Six screwed joints hold the booms and camera pod to a drone's wing, and each needs a piece that guides the halves together and takes the clamp load of an M5 × 30 screw with a 9.5 mm head. Taking the plastic seat in the wing as datum, there is an 11.4 mm well on the head's side and a 9.2 mm hole beyond, into which the piece is bonded; 13 mm on begins a metal insert bored 9 mm wide and 7 mm deep, with a 0.7 mm chamfer at its mouth and an M5 thread below its floor. A connector beside the joint starts to engage 5 mm before home, the joint is pulled apart with up to 230 N, and the yearly need is 360.

If the screw squeezed the plastic, creep would release it. The bush therefore reaches 20 mm from the seat to the insert's floor and carries the clamp load from metal to metal.

It is turned from 7075-T6 bar. The end face, between a 5.5 mm bore and a 7.5 mm chamfered edge, has 20 mm². A clamp force of 3 kN puts about 150 MPa on it, well below yield.

The 8.9 mm shank has 0.1 mm of play in the insert. In the wing's hole, adhesive fills the 0.15 mm all round it, so the bush stays put as the halves meet. Shank and insert both have 0.7 mm chamfers, so full guidance starts 5.6 mm before home, just ahead of the connector.

An 11 mm flange, 1 mm thick, fits the well and holds the wing's plastic seat. At 230 N its root sees about 8 MPa in shear.

CAD program (FreeCAD, mm):

```python
"""Fixing bush. It finds its insert before the connector engages, and bears on the floor there with 20 mm2: the screw clamps metal to metal."""

import FreeCAD as App
import Part
from FreeCAD import Vector

CLEAR = {2: 2.4, 2.5: 2.9, 3: 3.4, 4: 4.5, 5: 5.5}
BUSH_LENGTH = 20
BUSH_D = 8.9
BUSH_FLANGE = 11
BUSH_RIM = 1
BUSH_LEAD = 0.7


def turned(*profile):
    """The half section of a round piece, from (radius, length) corners."""
    points = [Vector(r, 0, z) for r, z in profile]
    return Part.Face(Part.makePolygon(points + points[:1]))


def bush_profile(d, flange, length, lead):
    """Radius and z, from the shank's end to the flange's face."""
    r = d / 2
    return [(r - lead, -length), (r, lead - length), (r, 0), (flange / 2, 0), (flange / 2, BUSH_RIM)]


WING_BUSH_PROFILE = bush_profile(BUSH_D, BUSH_FLANGE, BUSH_LENGTH, BUSH_LEAD)
outside = WING_BUSH_PROFILE
hole = CLEAR[5]

half = turned((hole / 2, outside[0][1]), *outside, (hole / 2, BUSH_RIM))
bush = half.revolve(Vector(0, 0, 0), Vector(0, 0, 1), 360)

result = bush
Part.show(result)
```
